Wanted: the upper half of a small jaw that grips the end of a plastic strip, 0.2 mm thick and 26 mm wide, in a drone's gripper.

Measure from the clamp's pivot toward the strip's middle. The lower jaw is 20 mm wide and 2 mm thick. It starts at a shoulder 3 mm from the pivot and ends at 10.5 mm, with its two end corners rounded by 4 mm. Two M2 x 6 screws, 6.8 mm from the pivot and 6 mm to each side of the middle, run down through your part and the strip into nuts 1.6 mm high under the jaw. The strip pulls with up to 29 N and must not slip.

A rail passes above, so part and screw heads together may rise no more than 4 mm over the strip. Two per aircraft, twenty a year.

Friction should hold the strip, so that its holes needn't. At a coefficient of 0.2 on both faces, 29 N needs 29/0.4 = 73 N of clamping, or about 36 N per screw, which an M2 screw gives easily.

The cap is a plain plate, 7.25 x 20 mm, with its outer corners rounded by 4 mm like the jaw below. It ends 0.25 mm short of the shoulder, so it presses on the strip and never jams against the step.

The screws limit the thickness. Cap, strip, jaw and nut must fit within 6 mm: 1.6 + 0.2 + 2 + 1.6 = 5.4 mm, which lets 0.6 mm of screw show. So the cap is 1.6 mm thick, and with heads of 1.6 mm it rises 3.2 mm.

Its holes are 2.4 mm, each with at least 2.3 mm of material to the straight edges. It is printed in resin, lying flat.

CAD program (CadQuery, mm):

```python
"""Clamp cap. x = 0 is at the clamp's pivot, with the strip's middle toward -x; z = 0 is the face that lies on the strip."""

import cadquery as cq

FIT = 0.25  # gap between the cap and the jaw's shoulder
CLEAR = {1.6: 1.9, 2: 2.4, 2.2: 2.6, 3: 3.4}
BEAM_INSET = 3  # from the pivot to the shoulder, where the strip ends
JAW_L = 10.5
JAW_W = 20
CAP_T = 1.6
JAW_SCREWS = [(-6.8, 6), (-6.8, -6)]

cap = (
    cq.Workplane("XY")
    .box(JAW_L - BEAM_INSET - FIT, JAW_W, CAP_T, centered=(False, True, False))
    .translate((-JAW_L, 0, 0))
    .edges("|Z and <X")
    .fillet(4)
)
cap = cap.cut(
    cq.Workplane("XY").pushPoints(JAW_SCREWS).circle(CLEAR[2] / 2).extrude(CAP_T)
)

result = cap
```
